Operators of a bench crimper hold the wire close to jaws that shut with 12.7 kN. The jaws need a guard that they can see through and lift by hand. Positions are from the jaw pivot and the head's middle plane.

- **Jaws:** 12 mm wide, reaching 49.5 mm ahead. The open upper jaw rises to 27 mm. The lower jaw's underside falls from 16 mm below at its nose to 39 mm below, 22 mm ahead.
- **Head:** its side plates begin 11.5 mm ahead. It is 22 mm wide over its covers, and 27 mm over their raised fields. The covers' top is 42.6 mm up. On each side plate stands an M8 nut, 15 mm across its corners, 0.5 mm behind and 25 mm below.
- **Hinge:** 4 mm pin, 8 mm behind and 38 mm up. The pin works the safety switch, so it must turn with the guard; its left half has a flat 1.2 mm from the axis. A clip sits 14.1 mm to the left.
- **Loading:** terminals enter sideways between die seats 10 mm below and 2 mm above the pivot. The thickest are ferrules for 35 mm², over 8 mm across.
- **Opening:** at least 100 degrees, staying up unaided.
- **Quantity:** 1,500 a year.

Clear polycarbonate shows the terminal and withstands knocks. At 1,500 a year it is injection moulded, in two polished halves that part on the middle plane, with a slide for the hollow that draws out of the back. The walls are 1.6 mm.

A narrow beak encloses the jaws, with about 0.8 mm beside them at their nose. Behind it the guard widens into a skirt that laps the head's front edge, and steps out again over the covers' raised fields.

The loading slot is 12.6 mm high at the die's middle and runs out through the guard's front. A fingertip can still enter, so the slot needs a risk assessment. The jaws lie about 2.5 mm inside the guard's outer face, where ISO 13857 allows a slot of 4 mm at most. This one is 8.6 mm higher, so the guard alone does not keep fingers out. A 4 mm slot would shut out the thicker terminals, and one of 12.6 mm would have to stand 120 mm from the jaws, too far to guide a terminal into its nest. The slot therefore keeps its height, and other pieces must keep the hands away:

- **Controls:** their designer is asked to replace the pedal with a two-hand control to ISO 13851, which runs the jaws only while both buttons are held.
- **Drive:** its designer is asked for a brake that halts the jaws within 0.2 s of a button's release, as the motor's friction brake only shortens the run-on. By ISO 13855 the buttons then stand at least 1600 × 0.2 + 250 = 570 mm from the slot.
- **Case:** its designer is asked for a sprung wire rest beside the guard, about 5 mm below the pivot, to hold the wire while both hands are on the buttons.

Until all three are fitted, the crimper must not be used.

Two ears take the pin. The left bore has a flat, so lifting the guard turns the pin. Shut, an inner rib rests on the side plates' front edge, 34 mm below the pivot. Open, the guard has swung 169 degrees and lies on the head cover, held by its own weight.

CAD program (build123d, mm):

```python
"""Guard, shut. The origin is the jaw pivot on the head's middle plane; x points back, y up and z to the right."""

import math
from build123d import *

PLATE_T = 4
JAW_W = 12
HEAD_HALF = JAW_W / 2 + PLATE_T
PLATE_FRONT = -11.5
PIN_LEAD = 0.4
TRIM_T = 1
EMBOSS_H = 2.5
GUARD_PIVOT = (8, 38)
GUARD_PIN_D = 4
GUARD_FLAT = 1.2
PUSH_FIT = 0.12
GUARD_T, GUARD_NOSE_HALF, GUARD_PLAY, GUARD_BOSS_HALF, GUARD_DRAFT, GUARD_ROOT_R = 1.6, 8.9, 0.15, 14, 0.6, 0.5
GUARD_SKIRT, GUARD_PIN_L = HEAD_HALF + TRIM_T + GUARD_PLAY, 2 * GUARD_BOSS_HALF + 3.5
GUARD_BEVEL = 2  # round its raised field
GUARD_WALL = [(-8.5, 36), (-15.5, -3), (-14.5, -42)]  # front of its back wall
UP = (Align.CENTER, Align.CENTER, Align.MIN)


def tan(angle):
    return math.tan(math.radians(angle))


def plus(a, b):
    return (a[0] + b[0], a[1] + b[1])


def outline(points):
    """A polygon of (x, y) or (x, y, corner radius)."""
    with BuildSketch() as shape:
        Polygon(*[p[:2] for p in points], align=None)
        for p in points:
            if len(p) > 2:
                fillet(shape.vertices().sort_by_distance((p[0], p[1], 0))[0], p[2])
    return shape.sketch


def drafted(shape, height):
    with BuildPart() as part:
        extrude(shape, height)
        draft(part.faces().filter_by(Plane.XY, reverse=True), Plane.XY, 1)
    return part.part


def plain_pin(d, length, lead=PIN_LEAD):
    with BuildPart() as pin:
        Cylinder(d / 2, length)
        chamfer(pin.edges().filter_by(GeomType.CIRCLE), lead)
    return pin.part


def guard_wedge(half, x):
    """All that lies within half of the middle plane at x, widening toward the back by the draft."""
    with BuildPart() as wedge:
        extrude(Plane.XZ * outline([(-70, 0), (30, 0), *[(end, half + (end - x) * tan(GUARD_DRAFT)) for end in (30, -70)]]), 60, both=True)
    return wedge.part


def guard_nose(inset):
    """The right half of the guard's beak, running on past its back wall; inset gives the room inside."""
    with BuildPart() as nose:
        with BuildSketch():
            with BuildLine():
                FilletPolyline((0, 37.5), (-66, 24), (-63, -17.5), radius=12)
                ThreePointArc((-63, -17.5), (-46, -30.5), (-22, -45))
                Polyline((-22, -45), (0, -50), (0, 37.5))
            make_face()
            if inset:
                offset(amount=-inset, kind=Kind.INTERSECTION)
        extrude(amount=HEAD_HALF, taper=1)
        add(guard_wedge(GUARD_NOSE_HALF - inset, 0), mode=Mode.INTERSECT)
        fillet(nose.faces().sort_by(Axis.Z)[-1].edges(), 2 - inset)
    return nose.part


def guard_room():
    """The right half of what the guard closes in: the jaws, the head's front edge and the cover's raised field."""
    inner = [plus(p, (GUARD_T, 0)) for p in GUARD_WALL]
    head = [(-12, 50), (-12, inner[0][1]), *inner[:2], (-12.7, -50), (30, -50), (30, 50)]
    field = [(-7.8, 29), (-13.6, -3), (-13.6, -5), (30, -5.5), (30, 36.5)]
    with BuildPart() as room:
        for shape, half in ((head, GUARD_SKIRT), (field, GUARD_SKIRT + EMBOSS_H)):
            with BuildPart() as pocket:
                extrude(outline(shape), 2 * half, dir=(0, 0, 1))
                add(guard_wedge(half, inner[1][0]), mode=Mode.INTERSECT)
                if shape is field:
                    chamfer(pocket.faces().sort_by(Axis.Z)[-1].edges(), GUARD_BEVEL - GUARD_T * (1 - tan(22.5)))
                else:
                    fillet(pocket.faces().sort_by(Axis.Z)[-1].edges(), GUARD_ROOT_R)
        with Locations((PLATE_FRONT, -34)):  # a rib that rests on the side plate
            Box(2, GUARD_T, 2 * GUARD_SKIRT, align=(Align.MAX, Align.CENTER, Align.MIN), mode=Mode.SUBTRACT)
        add(guard_nose(GUARD_T))
        with BuildSketch(Plane.YZ.offset(inner[1][0] + GUARD_T)):  # the slot's way through the back wall
            with Locations((inner[1][1], 0)):
                SlotOverall(2 * GUARD_SKIRT - 0.2, 13, rotation=90)
        extrude(amount=-6, taper=1)
        split(bisect_by=Plane.XY)
    return room.part


def keyed_pin(play=0):
    """The flat keys the pin to the guard's left ear."""
    with BuildPart() as pin:
        add(plain_pin(GUARD_PIN_D + play, GUARD_PIN_L))
        with Locations((GUARD_FLAT, 0, 0)):
            Box(GUARD_PIN_D, GUARD_PIN_D, GUARD_PIN_L, align=(Align.MIN, Align.CENTER, Align.MAX), mode=Mode.SUBTRACT)
    return pin.part


top, _, bottom = GUARD_WALL
back_edge = [(-2.5, -6.5), (1, 24, 8), (11.5, 30.5, 2), (13, 34.5)]
with BuildPart() as field:
    add(drafted(outline([(-9.2, 30.5), (-15.2, -3), (-15.1, -6.5), *back_edge]), GUARD_SKIRT + EMBOSS_H + GUARD_T))
    rim = field.faces().sort_by(Axis.Z)[-1].edges()
    chamfer([*rim.sort_by(Axis.X)[:3], rim.sort_by(Axis.Y)[-2:].sort_by(SortBy.LENGTH)[-1]], GUARD_BEVEL)
skirt = [*GUARD_WALL, (-5.5, bottom[1], 1), (-5, -36, 3), (-8.5, -29, 8), (-7.5, -19, 8), *back_edge, (13, 42.5, 5), (-4.5, 42, 4)]
with BuildPart() as guard:
    add(guard_nose(0))
    extrude(outline([(-70, 45), (top[0] + 1, 45), *[plus(p, (1, 0)) for p in GUARD_WALL], (-70, bottom[1])][::-1]), HEAD_HALF, taper=1, mode=Mode.INTERSECT)
    add(drafted(outline(skirt), GUARD_SKIRT + GUARD_T))  # the skirt laps the head's front edge and rises to the pivot ear
    add(field.part)
    with Locations(GUARD_PIVOT):
        Cylinder(GUARD_PIN_D / 2 + GUARD_T, GUARD_BOSS_HALF, align=UP)
    add(guard_room(), mode=Mode.SUBTRACT)
    slot = [(-70, 9), (-70, -2.5), (-63.5, -2.5), (-58, -10, 9), (-14.5, -9.5, 6.5), (-14.5, 4.5, 6.5), (-40, 2, 40), (-54, 2, 25)]
    extrude(outline(slot), 2 * HEAD_HALF, mode=Mode.SUBTRACT)  # the terminal goes in here; a fingertip can too, so the jaws need a two-hand control
    mirror(about=Plane.XY)
    with Locations(GUARD_PIVOT):
        add(keyed_pin(PUSH_FIT), mode=Mode.SUBTRACT)

result = guard.part
```
